This is a front leg of a coconut grater's stand, on the side away from the switch. Heights are from the floor; other distances are from the stand's vertical centreline, forward and sideways.

The leg's outer corner starts 152.5 mm out both ways at height 818, under a frame corner of 32 × 32 × 3 angle. It ends 228 mm out both ways at height 3, on a 45 mm square pad. Flat rails 40 mm high meet it at height 371.

A folding bowl holder pivots in it. A 10 mm rod, painted, enters level from the side at height 593, 159 mm forward, and ends 150 mm from the centreline. A 16 mm long cross pin is driven through the rod at 155 mm after fitting. Pin and rod must be free to move 13 mm outward. A full bowl lifts the rod with about 370 N.

A peg on the leg's front face, at height 584, takes 400 N downward. The whole machine weighs 24 kg. 1,500 a year, wiped clean of juice.

The cross pin rules out a tube: it has to be driven after the rod is in, and needs open space behind the wall. An angle section gives both, and offers a flat outside face to the peg and flange edges to the rails. I take 32 × 32 × 3 in S235, to match the frame corner above.

The two end points give a splay of 5.3 degrees each way. The leg is about 822 mm long, and both ends are sawn with a compound mitre so that they lie level against frame and pad.

The pivot hole is 10.5 mm through the side flange, which leaves play after both surfaces are painted. It is drilled level, not square to the flange, because the rod lies level. Its edge stays about 6 mm clear of the front flange's inside face. At 370 N the 3 mm wall sees 370 / (10 × 3) = 12 MPa. The hole is drilled in a jig before welding.

The model, in OpenSCAD:

```openscad
/*
Far leg, with the outer corner of its foot at the origin and its length along z.

LEG_AT and the pivot's place are those of the near leg, its mirror image, in the stand:
x to the rear, y away from the switch, z up from the floor.
*/

$fn = 96;

HEIGHT = 850;
TOP = 305;
PLATE_T = 3;
ANGLE = 32;
ANGLE_T = 3;
SPLAY = 5.3;
SLOPE = tan(SPLAY);
LEG_RISE = HEIGHT - ANGLE - PLATE_T;
LEG_L = LEG_RISE * norm([1, SLOPE, SLOPE]);

// From the middle of the stand to the outside of its legs.
function half_width(z) = TOP / 2 + (HEIGHT - ANGLE - z) * SLOPE;

FOOT = half_width(PLATE_T);
LEG_AT = [-FOOT, -FOOT, PLATE_T];
LEG_TILT = atan(norm([SLOPE, SLOPE]));
PIVOT_D = 10.5;
PIVOT_X = -159;
PIVOT_Z = 593;
PIVOT_AT = [PIVOT_X, -half_width(PIVOT_Z), PIVOT_Z];

// rolled angle without its root radius
ANGLE_SECTION = [
    [0, 0],
    [ANGLE, 0],
    [ANGLE, ANGLE_T],
    [ANGLE_T, ANGLE_T],
    [ANGLE_T, ANGLE],
    [0, ANGLE],
];

// Turns what is upright in the stand to its slant in the leg's own frame.
module stand_to_leg() {
    rotate(a = -LEG_TILT, v = [-1, 1, 0])
        children();
}

module rear_leg() {
    intersection() {
        translate([0, 0, -ANGLE])
            linear_extrude(LEG_L + 2 * ANGLE)
                polygon(ANGLE_SECTION);
        // the ends are level when the leg stands splayed, LEG_RISE apart
        stand_to_leg()
            translate([-LEG_L / 2, -LEG_L / 2, 0])
                cube([LEG_L, LEG_L, LEG_RISE]);
    }
}

module near_leg() {
    difference() {
        rear_leg();
        // pivot hole
        stand_to_leg()
            translate(PIVOT_AT - LEG_AT)
                rotate([90, 0, 0])
                    cylinder(d = PIVOT_D, h = 4 * ANGLE_T, center = true);
    }
}

mirror([1, -1, 0])
    near_leg();
```
